Six times a year a pin is needed to join a printed nylon hand to the forearm of a display figure, so that staff can turn the hand and lock it with an M4 set screw. Measured from the forearm's lower face, a steel socket with a 10 mm reamed bore runs 26 mm upward, with the screw entering at 14 mm; the hand begins 2 mm below that face and has a 10.6 mm hole, 25 mm deep, for gluing. The hand mustn't drop when the screw is slackened for turning, and a pull of 100 N at the fingertips, 150 mm below, must not bend the pin.

The pin does three things along its length, so it is a stepped turning, 50 mm overall. The lower 24 mm, of 10 mm diameter, is glued into the hand. A collar of 16 x 2 mm fills the gap and sets it evenly. The upper 24 mm is 9.95 mm, so it turns in the reamed socket.

A groove, 8 mm in diameter and 4.2 mm wide, lies at the height of the set screw. A slackened screw still stands in the groove, so the hand turns but can't fall. Tightened, it bears on the groove's floor, and any burr stays below the running surface.

The pull bends the pin most at the socket's mouth: 15,000 N mm on 9.95 mm diameter is 155 MPa. The thinner groove sees about as much, because part of the bending has already passed into the socket there. Cold-drawn free-cutting steel yields at about 375 MPa. It also turns cleanly, and blackening protects it. The top end has a 1 mm chamfer to find the bore from below.

The model, in FreeCAD:

```python
"""Wrist pin."""

import FreeCAD as App
import Part
from FreeCAD import Vector

WRIST_GAP = 2
PIN_D = 10
PIN_PLAY = 0.05
PIN_UP = 24
PIN_DOWN = 24
PIN_COLLAR = 16
PIN_GROOVE = (8, 4.2)
PIN_GROOVE_Z = 14
LEAD_IN = 0.5


def turned(profile):
    """The half section of a round piece, from (diameter, z) corners."""
    points = [Vector(d / 2, 0, z) for d, z in profile]
    return Part.Face(Part.makePolygon(points + points[:1]))


def wrist_pin_profile():
    stem, (groove, width) = PIN_D - PIN_PLAY, PIN_GROOVE
    low = -WRIST_GAP - PIN_DOWN
    return [(0, low), (PIN_D - 2 * LEAD_IN, low), (PIN_D, low + LEAD_IN), (PIN_D, -WRIST_GAP), (PIN_COLLAR, -WRIST_GAP), (PIN_COLLAR, 0), (stem, 0), (stem, PIN_GROOVE_Z - width / 2),
            (groove, PIN_GROOVE_Z - width / 2), (groove, PIN_GROOVE_Z + width / 2), (stem, PIN_GROOVE_Z + width / 2), (stem, PIN_UP - 1), (stem - 2, PIN_UP), (0, PIN_UP)]


pin = turned(wrist_pin_profile()).revolve(Vector(0, 0, 0), Vector(0, 0, 1), 360)

result = pin
Part.show(result)
```
